- Rear corner post of a clear safety hood round a laboratory robot; 40 a year.
- It stands on a flat plate. A cover cap, 2 mm thick with a plug of 5.08 mm, closes its top and must finish 615 mm above the plate.
- Sills 30 mm square meet it at the foot, and roof rails 30 mm square meet it at the top, on its two inward sides.
- Panes 6 mm thick enter the same two sides by 8.2 mm over the height between, except at their corners, which are cut away for the brackets.
- Corner brackets 26 mm wide tie it to sills and rails, with M5 nuts for a 6 mm slot.
- The two outward sides are seen and wiped down, so they should not collect dirt.
- Load: about 50 N of roof weight.

One slotted profile can hold both the panes and the bracket nuts, so nothing has to be machined along the post. I saw 30 x 30 mm profile in 6063-T6 to 613 mm, which leaves 2 mm for the cap, and anodise it.

Slots on the two inward sides are 6.3 mm wide and 9 mm deep. A 6 mm pane slides in freely and keeps 0.8 mm beyond its 8.2 mm grip. The brackets' nuts sit in the same slots above and below the pane.

On the two outward sides the slots are closed by a 1.8 mm skin, which wipes clean.

The profile's 5 mm core bore grips the cap's plug, so the ends need no thread. A roof load of 50 N is trivial for this section.

The model, in FreeCAD:

```python
"""Hood rear post."""

import FreeCAD as App
import Part
from FreeCAD import Vector

SIDES = (-1, 1)
HEIGHT = 1950
CABINET_FRAME_TOP = 1330
PLATE_T = 5
CABINET_TOP = CABINET_FRAME_TOP + PLATE_T

# A slotted profile
side = 30
slot = 6.3
lip = 1.6
room = 7.5  # half the width of the slot's chamber
knee = 9.5  # where the chamber starts to narrow, from the axis
floor = 6  # the chamber's floor, from the axis
core = 5
void = 9.3  # inner corner of the corner voids, from the axis
radius = 2

SKIN = 1.8  # outer wall of the voids and of closed slots
CAP_T = 2

length = HEIGHT - CAP_T - CABINET_TOP
closed = (0, 1)


def prism(points):
    """A polygon in XY, extruded over the length of the bar."""
    corners = [Vector(x, y, 0) for x, y in points]
    return Part.Face(Part.makePolygon(corners + corners[:1])).extrude(Vector(0, 0, length))


def profile_bar():
    half, under = side / 2, side / 2 - lip
    chamber = [(floor, room - knee + floor), (knee, room), (under, room), (under, slot / 2)]

    bar = Part.makeBox(side, side, length, Vector(-half, -half, 0))
    bar = bar.makeFillet(radius, [e for e in bar.Edges if e.BoundBox.ZLength > length / 2])

    cuts = [Part.makeCylinder(core / 2, length)]
    width = half - SKIN - void
    middle = (void + half - SKIN) / 2
    for i in SIDES:
        for j in SIDES:
            corner = Vector(i * middle - width / 2, j * middle - width / 2, 0)
            cuts.append(Part.makeBox(width, width, length, corner))

    for face in range(4):
        if face in closed:
            outline = chamber[:2] + [(half - SKIN, room)]
        else:
            outline = chamber + [(half + 1, slot / 2)]
        tools = [prism([(a, -b) for a, b in outline] + outline[::-1])]
        if face in closed:
            for edge in SIDES:  # the two fine lines of a closed slot
                y = edge * slot / 2
                tools.append(prism([(half - 0.3, y), (half, y - 0.5), (half, y + 0.5)]))
        for tool in tools:
            tool.rotate(Vector(0, 0, 0), Vector(0, 0, 1), 90 * face)
        cuts += tools

    return bar.cut(cuts).removeSplitter()


result = profile_bar()
Part.show(result)
```
